The moving end of an energy chain has to hang from a travelling gantry, inboard of the only plate that can hold it, and one arm per machine, 200 a year, bridges the distance. From the middle of the chain's end face, the chain's bracket is 60 mm wide with M4 threads in its top at ±26 mm, 15 mm in from that face, while the gantry's horizontal plate begins 75 mm outboard and has M6 threads from below at 133 and 168 mm, 19 mm in. The bracket's top lies 8 mm below the plate's underside. The chain pulls down with up to 100 N and along its run with 100 N when the gantry brakes, and a fixed tube 76 mm inboard must not be touched.

The arm hangs beneath its plate, so a downward pull opens the joint at the plate's edge. The true lever therefore runs from the chain to the nearer screw: 133 mm, not 75.

That gives 100 N x 133 mm = 13.3 N m. In a bar 38 mm wide and 8 mm thick, less the 6.6 mm screw hole, the stress is about 40 MPa, and the tip drops roughly 0.3 mm. The pull along the run bends the bar on its 38 mm width and adds little. S235 has ample reserve, and its stiffness keeps the chain level.

A flat bar is enough, so it is laser-cut from 8 mm plate, drilled in a jig and coated, with no bends. It is 224 mm long. It ends 10 mm past the chain's inner side, 36 mm short of the fixed tube, and runs 16 mm past the outer screw, where it presses up against the plate.

The part in build123d (millimetres):

```python
"""Chain arm. X runs outboard, y along the chain's run and z up. The origin is on the bar's underside, in line with the chain's end face and 89 mm outboard of its middle; the bracket lies toward -y."""

from build123d import *

CLEAR = {3: 3.4, 4: 4.5, 5: 5.5, 6: 6.6, 8: 9, 10: 11}
THICK_SHEET = 3
WIDE25 = (70, 36, 84, 57, 45, 8)  # block: width, height over all, length, holes across and along, thread
SIDE_OUT = 945
TRAY_Z = 40
X_CHAIN, X_CHAIN_X, X_CHAIN_END, X_CHAIN_LOOP = (60, 56), -892, -50, 1310  # each end from the middle of base and gantry
GANTRY_Y = 855
UPRIGHT_Z = 610
UPRIGHT_X = SIDE_OUT + WIDE25[1]
FLOOR_T = 10
SHELF_T = 8
TURN = {"+x": Rot(0, 90, 0), "-x": Rot(0, -90, 0), "+y": Rot(-90, 0, 0), "-y": Rot(90, 0, 0), "+z": Rot(0, 0, 0), "-z": Rot(180, 0, 0)}
CUT = Mode.SUBTRACT


def spots(way, points):
    """Places on a face that looks this way: holes go in there, and screw heads bear there."""
    return [Pos(*p) * TURN[way] for p in points]


def sunk(places, depth):
    return [p * Pos(0, 0, -depth) for p in places]


def within(frames, places):
    return [f * p for f in (frames if isinstance(frames, list) else [frames]) for p in places]


def outline(points, *holes):
    """A face through (x, y) or (x, y, corner radius), less the holes given in the same way."""
    with BuildSketch() as face:
        for corners, mode in ((points, Mode.ADD), *((h, CUT) for h in holes)):
            area = sum(a[0] * b[1] - a[1] * b[0] for a, b in zip(corners, [*corners[1:], corners[0]]))
            Polygon(*[p[:2] for p in (corners if area > 0 else corners[::-1])], align=None, mode=mode)
            for r in {p[2] for p in corners if len(p) > 2 and p[2]}:
                fillet([face.vertices().sort_by_distance((*p[:2], 0))[0] for p in corners if p[2:] == (r,)], r)
    return face.sketch


def rectangle(x0, x1, y0, y1, r=0):
    return [(x0, y0, r), (x1, y0, r), (x1, y1, r), (x0, y1, r)]


def prism(section, axis, start, end, mode=Mode.ADD):
    """Extrudes a section along an axis. It is drawn in (y, z) for x, in (x, z) for y and in (x, y) for z."""
    plane, way = {"x": (Plane.YZ.offset(start), (1, 0, 0)), "y": (Plane.XZ.offset(-start), (0, 1, 0)), "z": (Plane.XY.offset(start), (0, 0, 1))}[axis]
    extrude(plane * (outline(section) if isinstance(section, list) else section), end - start, dir=way, mode=mode)


def drill(places, d, depth):
    with Locations(*places):
        Cylinder(d / 2, depth, align=(Align.CENTER, Align.CENTER, Align.MAX), mode=CUT)


def clear(places, size, depth):
    drill(places, CLEAR[size], depth)


SIDES = [Rot(0, 0, 0), Rot(0, 0, 180)]  # the right side and, turned about, the left
GANTRY = Pos(0, GANTRY_Y, 0)
ENDS = within(GANTRY, SIDES)


def local(frame, places):
    """The places as seen from a piece that stands at this frame."""
    return within(frame.inverse(), places)


X_CHAIN_R = (UPRIGHT_Z - FLOOR_T - SHELF_T - X_CHAIN[1] - TRAY_Z - THICK_SHEET) / 2
X_CHAIN_AT = Location(Plane((X_CHAIN_X, X_CHAIN_LOOP, TRAY_Z + THICK_SHEET + X_CHAIN[1] / 2 + X_CHAIN_R), x_dir=(0, -1, 0), z_dir=(0, 0, 1)))
X_CHAIN_RUNS = (X_CHAIN_LOOP - X_CHAIN_END, X_CHAIN_LOOP - GANTRY_Y - X_CHAIN_END)


def chain_holes(size):
    return spots("-z", [(-15, side * (size[0] / 2 - 4), -size[1] / 2) for side in (-1, 1)])


X_CHAIN_ENDS = within(X_CHAIN_AT, [Pos(X_CHAIN_RUNS[0], 0, -X_CHAIN_R), Pos(X_CHAIN_RUNS[1], 0, X_CHAIN_R) * Rot(180, 0, 0)])
X_CHAIN_HOLES = within(X_CHAIN_ENDS, chain_holes(X_CHAIN))
CHAIN_ARM_SCREWS = spots("-z", [(x, -X_CHAIN_END - 19, UPRIGHT_Z - FLOOR_T) for x in (1025, 1060)])
CHAIN_ARM = Pos(UPRIGHT_X, -X_CHAIN_END, UPRIGHT_Z - FLOOR_T - SHELF_T)

with BuildPart() as arm:
    prism(rectangle(-X_CHAIN_X - X_CHAIN[0] / 2 - 10 - UPRIGHT_X, 95, -38, 0, 4), "z", 0, SHELF_T)
    clear(local(CHAIN_ARM, sunk(CHAIN_ARM_SCREWS, -SHELF_T)), 6, SHELF_T)
    clear(local(ENDS[1] * CHAIN_ARM, sunk(X_CHAIN_HOLES[2:], -SHELF_T)), 4, SHELF_T)

result = arm.part
```
